The head closes the drive end of a vacuum capacitor, feeds its cooling water and carries its drive. z = 0 is its seat on the neck; z runs towards the motor.

- Neck: 75 mm outside, 70 mm bore.
- Terminal plate at z = 14: six M4 on a 65 mm circle, 7 mm deep.
- Bearing cap: 54 mm flange at z = 3, four M3 on a 44 mm circle from 0°, 8 mm deep.
- Guide sleeve: 25.98 mm, held for 30 mm below z = 3.
- Nickel-alloy bellows cuffs: 44 mm bore, z = −14 to −11; 30 mm bore, z = −29 to −26.
- Dip tube between the bellows: 42/41 mm, top at z = −21.
- Two water pipes: 12.94 mm feet at z = −6, on a 44 mm circle at 135° and 315°. Water enters inside the dip tube and leaves outside it, 1 l/min at 2 bar.
- 2,000 a year.

The outside and the main bore are round on one axis, so the head is turned from oxygen-free copper bar, then drilled and tapped. It steps down from the 73 mm terminal to a 66 mm plate, then to a spigot for each cuff and a shoulder for the dip tube. The cuff spigots are 0.16 mm smaller than the cuffs, because copper outgrows nickel alloy and closes most of that at braze heat.

Water uses two 4 mm bores, at about 1.3 m/s. One opens at z = −24, inside the dip tube. The other stops at z = −21 and meets a 5 mm cross hole that opens outside it.

All screw holes are blind. The M3 drillings end 3.8 mm short of the plate's back. The 26 mm sleeve bore is 32 mm long and held to JS7, since it centres the moving electrodes.

CAD program (CadQuery, mm):

```python
"""Water head. Closes the neck, carries both bellows and the guide, and is the drive-end terminal."""

import cadquery as cq

EDGE = 0.3  # broken edges and lead-ins
BRAZE_PLAY = 0.06  # on the diameter
CENTRING_PLAY = 0.02  # mean, of each metal fit between the two sets of electrodes; with the guide they leave 0.27 of the gap
RING_D = 73
RING_EDGE = 0.5
MOUNT_PCD, MOUNT_N, MOUNT_M = 65, 6, 4  # terminal faces: ISO 261 M4
MOUNT_DEPTH = 8
NECK_BORE = 70
HEAD_H = 14
HEAD_SPIGOT, HEAD_BORE, HEAD_RECESS, PLATE_D, PLATE_L = 3, 58, 11, 66, 11
PITCH = {2.5: 0.45, 3: 0.5, 4: 0.7}  # ISO 261 coarse
OUTER_BELLOWS_BORE = 44
INNER_BELLOWS_BORE = 30
CUFF_L, CUFF_PLAY = 3, 0.16  # the cuffs lap copper spigots, which close the play to 0.02 to 0.06 at braze heat
DIP_D = 42
DIP_BORE = 41
GALLERY_L, RETURN_D, PLENUM_D, PLENUM_L = 7, 5, 31.5, 2  # the water leaves outside the dip tube and enters inside it
PORT_PCD = 44
PORT_ANGLE = 135
WATER_PCD = 36
WATER_BORE = 4
SOCKET_D, SOCKET_DEPTH, CHAMBER_D, CHAMBER_DEPTH = 13, 9, 10, 2.5
SLEEVE_D = 26
CAP_FLANGE_T = 4
CAP_N = 4
CAP_M = 3
CAP_SCREW_L = 12
TAP_PAST = 1.2  # thread beyond a screw's tip
FLOOR_Z = HEAD_H - HEAD_RECESS
DIP_Z = -PLATE_L - CUFF_L - GALLERY_L
RETURN_Z = DIP_Z + GALLERY_L / 2
INLET_Z = DIP_Z - CUFF_L
INNER_Z = INLET_Z - PLENUM_L
CAP_THREAD = CAP_SCREW_L - CAP_FLANGE_T + TAP_PAST


def boss(d, z0, z1):
    return cq.Workplane("XY", origin=(0, 0, z0)).circle(d / 2).extrude(z1 - z0)


def ring_of(d, z0, z1, pcd, n, start=0):
    """Cylinders on a pitch circle."""
    return (
        cq.Workplane("XY", origin=(0, 0, z0))
        .polarArray(pcd / 2, start, 360, n)
        .circle(d / 2)
        .extrude(z1 - z0)
    )


def core_depth(m, thread):
    """The tap drill goes two pitches past the thread."""
    return thread + 2 * PITCH[m]


def tapped(body, m, face, thread, pcd, n):
    return (
        body
        .cut(ring_of(m, face, face - thread, pcd, n))
        .cut(ring_of(m - PITCH[m], face, face - core_depth(m, thread), pcd, n))
    )


def rims(body, *places):
    """The circular edges at these (diameter, z)."""
    return body.edges("%CIRCLE").filter(
        lambda e: any(
            abs(2 * e.radius() - d) + (e.Center() - cq.Vector(0, 0, z)).Length < 1e-3
            for d, z in places
        )
    )


socket, tip, cuff = FLOOR_Z - SOCKET_DEPTH, INNER_Z - CUFF_L, -PLATE_L - CUFF_L

head = (
    boss(RING_D, 0, HEAD_H)
    .union(boss(NECK_BORE - CENTRING_PLAY, -HEAD_SPIGOT, 0))
    .union(boss(PLATE_D, -PLATE_L, 0))
    .union(boss(OUTER_BELLOWS_BORE - CUFF_PLAY, cuff, 0))
    .union(boss(DIP_D, DIP_Z, 0))
    .union(boss(DIP_BORE - BRAZE_PLAY, INLET_Z, 0))
    .union(boss(PLENUM_D, INNER_Z, 0))
    .union(boss(INNER_BELLOWS_BORE - CUFF_PLAY, tip, 0))
    .cut(boss(HEAD_BORE, FLOOR_Z, HEAD_H))
    .cut(boss(SLEEVE_D, tip, FLOOR_Z))
)
head = rims(
    head, (RING_D, HEAD_H), (RING_D, 0), (HEAD_BORE, HEAD_H), (SLEEVE_D, FLOOR_Z),
    (NECK_BORE - CENTRING_PLAY, -HEAD_SPIGOT), (PLATE_D, -PLATE_L),
).chamfer(RING_EDGE)
head = rims(
    head, (OUTER_BELLOWS_BORE - CUFF_PLAY, cuff), (INNER_BELLOWS_BORE - CUFF_PLAY, tip)
).chamfer(EDGE)

head = tapped(head, MOUNT_M, HEAD_H, MOUNT_DEPTH, MOUNT_PCD, MOUNT_N)  # as at the fixed end
head = tapped(head, CAP_M, FLOOR_Z, CAP_THREAD, PORT_PCD, CAP_N)
head = (
    head
    .cut(ring_of(SOCKET_D, socket, FLOOR_Z, PORT_PCD, 2, PORT_ANGLE))
    .cut(ring_of(CHAMBER_D, socket - CHAMBER_DEPTH, socket, PORT_PCD, 2, PORT_ANGLE))
)
for angle, end in ((PORT_ANGLE, INLET_Z), (PORT_ANGLE + 180, DIP_Z)):
    head = head.cut(ring_of(WATER_BORE, end, socket, WATER_PCD, 1, angle))

cross_hole = (
    cq.Workplane("YZ", origin=(WATER_PCD / 2, 0, RETURN_Z))
    .circle(RETURN_D / 2)
    .extrude(DIP_D / 2 - WATER_PCD / 2)
    .rotate((0, 0, 0), (0, 0, 1), PORT_ANGLE + 180)
)

result = head.cut(cross_hole)
```
